After use, a plastic tip has to come off the sampler's needle and fall beside the cabinet. The origin is on the mounting face, midway between two M4 threads at y = ±12; x points outward, and the cabinet ends at x = 50. The mounting face is the top of a 1.5 mm chute, which the same two screws hold on the deck, where their threads are. The chute turns down beside the cabinet with its outer face at x = 53.75, and lower down leads the tips outward into a bin. The needle reaches out to x = 60 and moves freely in y. The tip's collar, 7.6 mm across, is at its upper rim. Directly above the rim the needle is 2.4 mm thick for 8 mm, then widens to 5.2. A sprung foot, 18 mm across, rides round the needle. It lands on this part with up to 8 N, and from then on the rim can sink only 5 mm below the landing face. The rim can't come lower than 15.5 mm above the mounting face. Pulling a tip off takes 29 N upward. Tips are wet with acetonitrile and formic acid. Yearly need: 150.

A fixed plate with a keyhole does this without a drive. The tip goes down through a 9 mm hole at x = 58, y = -7. The needle's thin part then moves along a 4 mm slot, and the collar is caught underneath as the needle rises. At x = 58 the collar clears the cabinet by 4 mm, and the chute by 0.45. It passes the chute only when the tip is loose and falling, so a touch there does no harm.

The plate must be thin, because the rim sinks only 5 mm below its top. With 2 mm of sheet, 3 mm are left for the collar to pass under. Its top stands 26 mm up, so the rim needs to reach no lower than 21.

I laser-cut it from 304, fold it to a Z and tumble it; bare stainless steel takes the wet tips. It is 40 mm wide, which gives the foot a surface to slide on. The weakest section runs through the screw holes: 29 x 58 N mm over 31 x 2 mm is 81 N/mm², well below the yield of about 210.

CAD program (CadQuery, mm):

```python
"""Stripper. The tip goes down through the round end of the keyhole, moves into the slot, and stays behind as the needle rises."""

import cadquery as cq

BOTH = (-1, 1)
CLEAR = {3: 3.4, 4: 4.5, 5: 5.5, 6: 6.6}
SHEET, BEND_R = 2, 2
STRIPPER_AT, STRIPPER_H, STRIPPER_W, STRIPPER_SLOT, DROP_X, KEYHOLE = (170, 130), 26, 40, 4, 228, 7
STRIPPER_SCREWS = [(0, v * 12) for v in BOTH]


def edge_at(x, z):
    """The edge across the sheet at a corner of its section."""
    return cq.selectors.NearestToPointSelector((x, 0, z))


drop = DROP_X - STRIPPER_AT[0]
left, right = 15 - SHEET / 2, 15 + SHEET / 2
under = STRIPPER_H - SHEET

result = (
    cq.Workplane("XZ")
    .polyline([
        (-8, 0), (right, 0), (right, under), (drop + 14, under),
        (drop + 14, STRIPPER_H), (left, STRIPPER_H), (left, SHEET), (-8, SHEET),
    ])
    .close()
    .extrude(STRIPPER_W / 2, both=True)
    .edges(edge_at(left, SHEET) + edge_at(right, under))
    .fillet(BEND_R)
    .edges(edge_at(right, 0) + edge_at(left, STRIPPER_H))
    .fillet(BEND_R + SHEET)
    .copyWorkplane(cq.Workplane("XY", origin=(0, 0, STRIPPER_H)))
    .pushPoints(STRIPPER_SCREWS)
    .hole(CLEAR[4])
    .pushPoints([(drop, -KEYHOLE)])
    .hole(9, SHEET)
    .pushPoints([(drop, 0)])
    .slot2D(2 * KEYHOLE + STRIPPER_SLOT, STRIPPER_SLOT, 90)
    .cutBlind(-SHEET)
)
```
